Design the seal between a glass lid and a glass jar that stores dry food and goes through boiling water baths. The lid has a conical seat that rises outward at 30° from an 84 mm spigot to a 110 mm flange; the spigot flares to 87 mm over the 4 mm below the seat. The jar presses from below with a lip rounded to 1.5 mm, whose round is centred on a 98 mm circle, and the closure applies about 260 N in all. Flat spares 2.5 mm thick must work at the same closure height. The seal stays with the lid when it opens, comes off by hand for washing, and lets a user break the vacuum without a tool. It touches food. Yearly need: 200,000.

A soft ring is wanted that follows a lip which isn't perfectly flat, so I take food-grade natural rubber, 40 Shore A. Its thickness matches the spares at 2.5 mm, and the lip sinks about 0.45 mm into it, 18%.

I compression mould it to the seat's 30° dish. A flat ring would have to shrink round its edge to lie on that cone. The mould parts at the ring's edges, which keeps flash off the sealing faces. The bore is 83 mm, so it stretches 1 mm onto the spigot and the flare retains it. The outside is 114 mm. The lip bears about 5 mm from the bore's edge and nearly 9 mm from the outer one, so a lid slightly off centre still seals.

The pull tab reaches 12 mm beyond the ring and narrows from about 21 mm at the ring's edge to 12 mm, with rounded corners. It rises at only 10°, flatter than the dish.

CAD program (CadQuery, mm):

```python
"""Gasket. The origin is on the axis, level with the inner edge of the lid's seat."""

from math import cos, radians, sin, tan
import cadquery as cq

SPIGOT_R = 42
GASKET_R, GASKET_T, DISH, TAB_RISE = 57, 2.5, 30, 10
TAB_R = 69
TAB_ROOT = 22
TAB_TIP = 12
TAB_CORNER = 4
STRETCH = 0.5


def seat(r):
    """Height of the lid's conical seat above its inner edge."""
    return (r - SPIGOT_R) * tan(radians(DISH))


def gasket_section():
    """(radius, height) of the underside at the bore, at the ring's edge and past the tab's end, and the step across the ring."""
    across = cq.Vector(-sin(radians(DISH)), cos(radians(DISH))) * GASKET_T
    bore = cq.Vector(SPIGOT_R - STRETCH, seat(SPIGOT_R - STRETCH)) - across
    edge = bore + cq.Vector(GASKET_R - bore.x, seat(GASKET_R) - seat(bore.x))
    along = cq.Vector(cos(radians(TAB_RISE)), sin(radians(TAB_RISE)))
    return bore, edge, edge + along * (TAB_R - GASKET_R + GASKET_T), across


bore, edge, end, across = gasket_section()

# Pull tab
root = GASKET_R - GASKET_T
outline = (
    cq.Workplane("XY")
    .polyline([(root, -TAB_ROOT / 2), (TAB_R, -TAB_TIP / 2),
               (TAB_R, TAB_TIP / 2), (root, TAB_ROOT / 2)])
    .close()
    .extrude((end + across).y)
    .edges("|Z").edges(">X")
    .fillet(TAB_CORNER)
)
tab = (
    cq.Workplane("XZ")
    .polyline([edge, end, end + across, edge + across])
    .close()
    .revolve(360, (0, 0, 0), (0, 1, 0))
    .intersect(outline)
)

# Dished ring
ring = (
    cq.Workplane("XZ")
    .polyline([bore, edge, edge + across, bore + across])
    .close()
    .revolve(360, (0, 0, 0), (0, 1, 0))
)

result = ring.union(tab)
```
